This is the body of a robot's end module, between its last joint and the tool flange. Depths run from the seat of the joint's flange toward the tool.

- Joint: 73.95 mm spigot standing 7.5 mm back from the seat, eight radial M3, 3 mm pin at radius 34. Outside Ø85, band seat Ø81.
- Tool flange: 78.96 mm collar, bearing at depth 44, four M3 on Ø73.5, 3 mm pin.
- Circuit board: Ø67, top at 44, two M2.5 on Ø59. It has tracks on top, but a bare rim.
- Camera bracket: flat face 40 mm from the axis. M4 at ±7, depth 17.5; 3 mm dowels at ±9.5, depth 24.5; 12.5 mm lead hole at 28.5.
- Two M8 sockets on one side, an M12 button on the other.

The last brake slips at 79 N m, and a hand may push the camera with 400 N, 119 mm deep. Coolant mist. 1,000 a year.

Nearly everything here is round and concentric, so the body is turned from 6061 tube, then milled and drilled. A casting would still need all these seats cut.

Outside it is Ø85, inside 63 mm. The 11 mm wall gives the radial threads their length: 8.5 mm for the camera's M4 screws. Sockets and button get flat spot faces, so their seals lie square.

At the tool end a lip closes the bore to 52 mm. It carries the board's screws, and a recess 79 mm across and 1 mm deep centres the flange's collar. Over the board's tracks the lip is milled back by 0.5 mm. The board then bears only on its bare rim and beside its two screws.

A flat 40 mm from the axis takes the camera bracket, with reamed holes into which its two dowels are pressed. The part can be anodised against the mist.

The part in build123d (millimetres):

```python
"""Module body. z points to the joint and x to the camera; the seat of the joint's flange is at z = 4, so a depth from it is 4 - z."""

import math
from collections import namedtuple
from dataclasses import dataclass
from functools import cache
from build123d import *

PRESS = 0.03  # pins in reamed holes: dowels are ground to m6, headed pins are knurled
RUNNING_GAP = 0.5  # between links that turn on each other
LEAD_IN = 0.5
BOARD = 1.6
PITCH = {2: 0.4, 2.5: 0.45, 3: 0.5, 4: 0.7, 5: 0.8, 6: 1, 8: 1, 10: 1.5, 12: 1, 20: 1.5, 23: 1}  # fine from M8 on, but for M10
CLEARANCE = {2.5: 2.9, 3: 3.4, 4: 4.5, 5: 5.5, 6: 6.6, 10: 11}
SINK = 2.24  # ISO 10642 head over its thread
SUNK = 0.3  # countersunk heads lie this far under a round face
DRILL_POINT = 0.3  # length of a 118 degree point over its diameter
Screws = namedtuple("Screws", "size length count circle", defaults=[0])
Bore = namedtuple("Bore", "at along d depth tap tap_depth sink ream flat", defaults=[0, 0, 0, 0, False])


@dataclass(frozen=True)
class Neck:
    """The socket on which two links meet: the other link's spigot enters it, a diamond pin clocks it, and a band hides the radial screws."""

    d: float  # the link's outside at the seam
    length: float
    outside: float
    bore: float
    seat: float  # where the bore ends in a shoulder, from the neck's root
    screws: Screws
    pin: tuple  # the diamond pin, half in the shoulder and half in the spigot

    @property
    def screw_z(self):
        """The middle of the overlap, unless the countersink would break the neck's end there."""
        return min((self.length + max(self.seat, 0)) / 2, self.length - 0.6 - SINK * self.screws.size / 2)

    @property
    def mouth_r(self):
        return self.bore / 2 - self.pin[0] - 2.5

    @property
    def back(self):
        """Where the shoulder ends inside the link."""
        return min(-3, self.seat - 7)


@dataclass(frozen=True)
class Drive:
    """One size of joint. Its frame has z along the axis, from the bright ring toward the cap, and x toward the port."""

    name: str
    neck: Neck  # of the link that its output flange carries
    ring_width: float
    barrel_d: float
    crown_d: float
    height: float
    port_z: float
    rim: tuple  # height of the housing's slanted rim, at the back and at the port
    cap_rim: tuple
    cap_edge: float
    dish_d: float
    wall: float
    room_r: float
    gear: int
    ratio: int
    gear_d: float
    spline_d: float
    pitch_d: float
    spline_width: float
    roller_width: float
    brim: float
    plate: float
    gear_screws: Screws
    output_screws: Screws
    bearing: tuple  # name, bore, outside, width
    retainer: tuple  # in a DIN 472 groove under the fixed bearing: groove, its width, the ring's thickness and width
    support: tuple  # the bearing that steadies the centre tube's encoder end
    tube_bore: float
    input_bore: float  # of the wave generator
    stator_d: float
    rotor_d: float
    magnet_bore: float
    iron: float
    winding: float
    lead_d: float  # the way by which the motor's leads pass the ledge
    posts: Screws  # of the cap, on its pillars
    pillar: int
    mounts: Screws  # of the brake; the boards' standoffs stand on the same circle
    mount_turn: float  # from a pillar on to a brake screw, and back to a standoff
    standoffs: tuple
    seat_d: float  # of the slip clutch and the motor's encoder ring
    circlip: tuple  # DIN 471: groove, thickness, width
    clutch_r: float
    lining: float
    preload: int  # N on the friction discs
    ratchet_r: float
    guide_r: float
    engaging_r: float
    disc_r: float
    pivot_x: float
    plunger_x: float
    track_r: float  # of the encoders
    bundle: float  # the wires through the centre tube
    fuse: float  # A, in the feed to the next joint
    rated: float
    peak: float
    speed: float
    motor: str
    amps: float
    grams: dict

    def __hash__(self):
        return hash(self.name)

    def __post_init__(self):
        size = vars(self)
        size["foot_z"] = self.neck.length + RUNNING_GAP
        size["hub_z"] = self.neck.seat - 5.5
        size["spline_z"] = self.neck.length - 1
        size["roller_z"] = self.spline_z + self.spline_width
        size["brim_z"] = self.roller_z + self.roller_width
        size["plate_z"] = self.brim_z + self.brim
        size["shoulder_z"] = self.plate_z + self.plate
        size["lower_bearing_z"] = self.spline_z - self.bearing[3]
        size["washer_z"] = self.lower_bearing_z - WAVE_WASHER
        size["shaft_z"] = self.shoulder_z - BEARING_LIP
        size["upper_bearing_z"] = self.shaft_z - self.bearing[3]
        size["plate_hub_z"] = self.upper_bearing_z - self.retainer[1] - 1.5 * (self.retainer[0] - self.bearing[2])
        size["iron_z"] = self.shoulder_z + 1 + self.winding
        size["iron_top"] = self.iron_z + self.iron
        size["ledge_z"] = self.iron_top + self.winding + 1
        size["deck_z"] = self.ledge_z + GUIDE_RING
        size["engaging_z"] = self.deck_z + SPRING_FITTED  # released
        size["lever_z"] = self.deck_z + 9.4
        size["pivot_z"] = self.deck_z + 4.8
        size["solenoid_z"] = self.lever_z + LEVER_SHEET + PLUNGER_OUT
        size["ratchet_z"] = self.engaging_z + ENGAGING_PLATE + STOP_PIN_OUT + BRAKE_CLEARANCE
        size["disc_z"] = self.ratchet_z - self.lining - FRICTION_DISC
        size["clutch_z"] = self.disc_z - RESILIENT_PLATE - CLUTCH_SHIM
        size["circlip_z"] = self.ratchet_z + RATCHET + self.lining + FRICTION_DISC
        size["motor_ring_z"] = self.circlip_z + self.circlip[1]
        size["shaft_top"] = self.motor_ring_z + ENCODER_RING
        size["support_z"] = self.clutch_z - 2.5 - self.support[3]
        size["tube_d"] = self.support[1]
        size["shaft_bore"] = self.tube_d + 1.5
        size["encoder_z"] = self.ledge_z + self.standoffs[0]
        size["disc_hub"] = round(self.encoder_z - DISC_READER - DISC_GAP - self.motor_ring_z, 1)
        size["output_ring_z"] = self.encoder_z + BOARD + READ_GAP
        size["tube_top"] = self.output_ring_z + ENCODER_RING
        size["driver_z"] = self.encoder_z + BOARD + self.standoffs[1]
        size["boss_z"] = self.ledge_z + self.pillar
        size["board_r"] = self.room_r - 1
        size["post_angles"] = [(k + 0.5) * 360 / self.posts.count for k in range(self.posts.count)]
        size["brake_angle"] = 360 / self.posts.count  # where the solenoid stands
        size["lead_angle"] = -self.brake_angle  # where the motor's leads come up


WAVE_WASHER = 1.5
BEARING_LIP = 3.5  # the motor plate's shoulder over the fixed bearing
RESILIENT_PLATE = 5
CLUTCH_SHIM = 1  # under the slip clutch's wave spring; chosen from 0.1 to 2 on the bench
FRICTION_DISC, LEVER_SHEET = 0.76, 0.91
GUIDE_RING = 4.76
ENGAGING_PLATE = 3.04
RATCHET = 1.9
BRAKE_CLEARANCE = 0.9  # from the stop pin to the ratchet, released
SPRING_FITTED = 2.4
STOP_PIN_OUT = 3.4
PLUNGER_OUT = 8.4
ENCODER_RING = 3.5
READ_GAP = 1.6
DISC_READER, DISC_GAP = 1.05, 0.65  # the optical reader's height under the encoder board, and its gap to the motor's code disc with the rotor on its shoulder
SMALL = Drive(
    "Small", Neck(85, 11.5, 81, 74, 4, Screws(3, 10, 8), (3, 8)), ring_width=4,
    barrel_d=90, crown_d=82, height=114, port_z=55, rim=(60, 100), cap_rim=(74, 104), cap_edge=5, dish_d=58, wall=4, room_r=39.5,
    gear=17, ratio=100, gear_d=80, spline_d=60, pitch_d=43, spline_width=6, roller_width=15, brim=2, plate=3,
    gear_screws=Screws(3, 25, 12, 74), output_screws=Screws(3, 20, 16, 54), bearing=("6805", 25, 37, 7), retainer=(39, 1.6, 1.5, 3.2), support=("6703", 17, 23, 4),
    tube_bore=14, input_bore=19, stator_d=64, rotor_d=38, magnet_bore=28, iron=11, winding=3.5, lead_d=9,
    posts=Screws(3, 8, 3, 69), pillar=50, mounts=Screws(3, 12, 3, 70), mount_turn=30, standoffs=(24, 8),
    seat_d=24, circlip=(22.9, 1.2, 3.2), clutch_r=15.5, lining=0.5, preload=80,
    ratchet_r=21, guide_r=21, engaging_r=26.6, disc_r=29, pivot_x=-22, plunger_x=29, track_r=18, bundle=4.5, fuse=4,
    rated=39, peak=54, speed=180, motor="48 V 160 W 0.5 N m", amps=3,
    grams=dict(flexspline=55, outer=200, inner=150, spline=60, cam=100, stator=160, magnets=42))
MODULE_HEIGHT, MODULE_LIP_BORE, MODULE_LIP_Z = 41, 52, -33
MODULE_PILOT = 79
MODULE_SCREWS, MODULE_SCREW_TURN = Screws(3, 16, 4, 73.5), 22.5
MODULE_PIN, MODULE_PIN_ANGLE = (3, 8), 157.5  # clocks the flange
TOOL_BOARD_SCREWS, TOOL_BOARD_TURN = Screws(2.5, 6, 2, 59), 112.5
RELIEF_R, RELIEF_WIDTH, RELIEF_DEPTH, RELIEF_LAND = 27.5, 9.5, 0.5, 15  # in the lip, over the tool board's tracks and vias; the centres of its round ends lie so many degrees from the screws
SOCKET_ANGLES, SOCKET_Z, SOCKET_THREAD = (-69, -114), -16, 8  # M8 sensor sockets, 8 and 5 pins
BUTTON_ANGLE, BUTTON_Z, BUTTON_THREAD = 62, -20, 12
SPOT_R = 41.5  # flat seats under sockets and button
BRACKET_X = 40
BRACKET_TOP = -7.5
BRACKET_SCREWS, BRACKET_SCREW_Z = Screws(4, 10, 2, 14), -13.5
BRACKET_PIN = (3, 8)
BRACKET_PIN_Y = 9.5
BRACKET_PIN_Z = -20.5
CAMERA_LEAD_D = 12.5
CAMERA_LEAD_Z = -24.5


def polar(r, angle, z=0.0):
    return Vector(r * math.cos(math.radians(angle)), r * math.sin(math.radians(angle)), z)


def angles(count, half_step=False):
    return [(k + 0.5 * half_step) * 360 / count for k in range(count)]


def corners(points):
    """The points of an outline; a third number breaks that corner by a chamfer."""
    flat, out = [Vector(p[0], p[1]) for p in points], []
    for k, point in enumerate(points):
        near = (flat[k - 1], flat[(k + 1) % len(flat)]) if len(point) > 2 else ()
        out += [flat[k] + (other - flat[k]).normalized() * point[2] for other in near] or [flat[k]]
    return out


def half_section(*points, on=Plane.XY):
    """A sketch of (radius, height) points, to be revolved about the normal of the plane."""
    with BuildSketch(Plane(on.origin, on.x_dir, -on.y_dir)) as sketch:
        with BuildLine():
            Polyline(*corners(points), close=True)
        make_face()
    return sketch.sketch


def tapped(at, along, size, depth, through=0):
    """A tapped hole: drilled three pitches deeper than its thread, or to the depth `through`."""
    pitch = PITCH[size]
    return Bore(Vector(at), Vector(along), round(size - pitch, 2), through or depth + 3 * pitch, size, depth)


@cache
def cutter(d, depth, tap, tap_depth, sink, ream, flat):
    """What drill, tap and countersink take out, from z = 0 along +z."""
    r = (ream or d) / 2
    mouth = [(tap / 2, -1), (tap / 2, tap_depth), (r, tap_depth)] if tap else [(sink / 2, -1), (sink / 2, 0), (r, sink / 2 - r)] if sink else [(r, -1)]
    with BuildPart() as tool:
        revolve(half_section((0, -1), *mouth, (r, depth), (0, depth + (0 if flat else DRILL_POINT * d))), Axis.Z)
    return tool.part


def drilled(bores):
    return [Plane(b.at, z_dir=b.along) * cutter(*b[2:]) for b in bores]


def radial(neck, on, r):
    """Point and inward direction of each screw of a neck, on the radius r."""
    return [(on.from_local_coords(polar(r, a, neck.screw_z)), on.origin - on.from_local_coords(polar(1, a))) for a in angles(neck.screws.count, True)]


def neck_pin_point(neck):
    return polar((neck.bore - neck.pin[0]) / 2 - 1.5, 90, neck.seat)


def neck_pin_bore(neck, on, way, fit, gap=0.0):
    d, length = neck.pin
    return Bore(on.from_local_coords(neck_pin_point(neck) + Vector(0, 0, gap)), on.z_dir * way, d - 0.2, length / 2 + 1, ream=d + fit)


def neck_bores(neck, on=Plane.XY):
    size = neck.screws.size
    screws = [Bore(at, way, CLEARANCE[size], (neck.outside - neck.bore) / 2 + 0.5, sink=SINK * size) for at, way in radial(neck, on, neck.outside / 2 - SUNK)]
    return screws + [neck_pin_bore(neck, on, -1, 0)]


def module_screw_points(z):
    return [polar(MODULE_SCREWS.circle / 2, a + MODULE_SCREW_TURN, z) for a in angles(MODULE_SCREWS.count)]


def tool_board_points(z):
    return [polar(TOOL_BOARD_SCREWS.circle / 2, a + TOOL_BOARD_TURN, z) for a in angles(TOOL_BOARD_SCREWS.count)]


def relief_arcs():
    """First and last angle; the board bears on its bare rim, and on a land at each screw."""
    pitch = 360 / TOOL_BOARD_SCREWS.count
    return [(a + TOOL_BOARD_TURN + RELIEF_LAND, a + TOOL_BOARD_TURN + pitch - RELIEF_LAND) for a in angles(TOOL_BOARD_SCREWS.count)]


def bracket_screw_points(x):
    return [Vector(x, side * BRACKET_SCREWS.circle / 2, BRACKET_SCREW_Z) for side in (1, -1)]


def bracket_pin_points(x):
    return [Vector(x, side * BRACKET_PIN_Y, BRACKET_PIN_Z) for side in (1, -1)]


def bracket_pin_bore(at, way, fit, depth=BRACKET_PIN[1] / 2 + 1):
    return Bore(at, Vector(way), BRACKET_PIN[0] - 0.2, depth, ream=BRACKET_PIN[0] + fit)


def module_pin_bore(way, fit):
    return Bore(polar(MODULE_SCREWS.circle / 2, MODULE_PIN_ANGLE, PILOT_Z), Vector(0, 0, way), MODULE_PIN[0] - 0.2, MODULE_PIN[1] / 2 + 1, ream=MODULE_PIN[0] + fit)


PANEL_PARTS = [(a, SOCKET_Z, SOCKET_THREAD, 13) for a in SOCKET_ANGLES] + [(BUTTON_ANGLE, BUTTON_Z, BUTTON_THREAD, 15)]
PILOT_Z = 1 - MODULE_HEIGHT


def panel_seats():
    r = SMALL.neck.d / 2
    return [Bore(polar(r, angle, z), polar(-1, angle), spot, r - SPOT_R, flat=True) for angle, z, thread, spot in PANEL_PARTS]


def module_bores():
    bores = [tapped(polar(SPOT_R, angle, z), polar(-1, angle), thread, 12.5, through=14) for angle, z, thread, spot in PANEL_PARTS]
    bores += [tapped(p, (-1, 0, 0), BRACKET_SCREWS.size, 8.5, through=11) for p in bracket_screw_points(BRACKET_X)]
    bores += [bracket_pin_bore(p, (-1, 0, 0), -PRESS) for p in bracket_pin_points(BRACKET_X)]
    bores += [Bore(Vector(BRACKET_X, 0, CAMERA_LEAD_Z), Vector(-1, 0, 0), CAMERA_LEAD_D, 10.5)]
    bores += [tapped(p, (0, 0, 1), MODULE_SCREWS.size, 6.5) for p in module_screw_points(PILOT_Z)]
    bores += [tapped(p, (0, 0, 1), TOOL_BOARD_SCREWS.size, 8, through=9) for p in tool_board_points(PILOT_Z)]
    return bores + [module_pin_bore(1, 0)] + neck_bores(SMALL.neck)


@cache
def module_body_blank():
    neck, r = SMALL.neck, SMALL.neck.d / 2
    with BuildPart() as body:
        revolve(half_section(
            (MODULE_PILOT / 2, -MODULE_HEIGHT, 0.3), (r, -MODULE_HEIGHT, 0.3), (r, 0, 0.3), (neck.outside / 2, 0), (neck.outside / 2, neck.length, 0.3),
            (neck.bore / 2, neck.length, LEAD_IN), (neck.bore / 2, neck.seat), (neck.mouth_r, neck.seat), (neck.mouth_r, MODULE_LIP_Z),
            (MODULE_LIP_BORE / 2, MODULE_LIP_Z, LEAD_IN), (MODULE_LIP_BORE / 2, PILOT_Z, 0.3), (MODULE_PILOT / 2, PILOT_Z)), Axis.Z)
    return body.part


@cache
def make_module_body():
    """Carries the sockets, the button, the tool board and the camera."""
    with BuildPart() as body:
        add(module_body_blank())
        with Locations((BRACKET_X, 0, BRACKET_TOP + 1)):
            Box(10, SMALL.neck.d, MODULE_HEIGHT, align=(Align.MIN, Align.CENTER, Align.MAX), mode=Mode.SUBTRACT)
        with BuildSketch(Plane.XY.offset(PILOT_Z)):
            for first, last in relief_arcs():
                SlotArc(Edge.make_circle(RELIEF_R, start_angle=first, end_angle=last), RELIEF_WIDTH)
        extrude(amount=RELIEF_DEPTH, mode=Mode.SUBTRACT)
        add(drilled(panel_seats() + module_bores()), mode=Mode.SUBTRACT)
    return body.part


result = make_module_body()
```
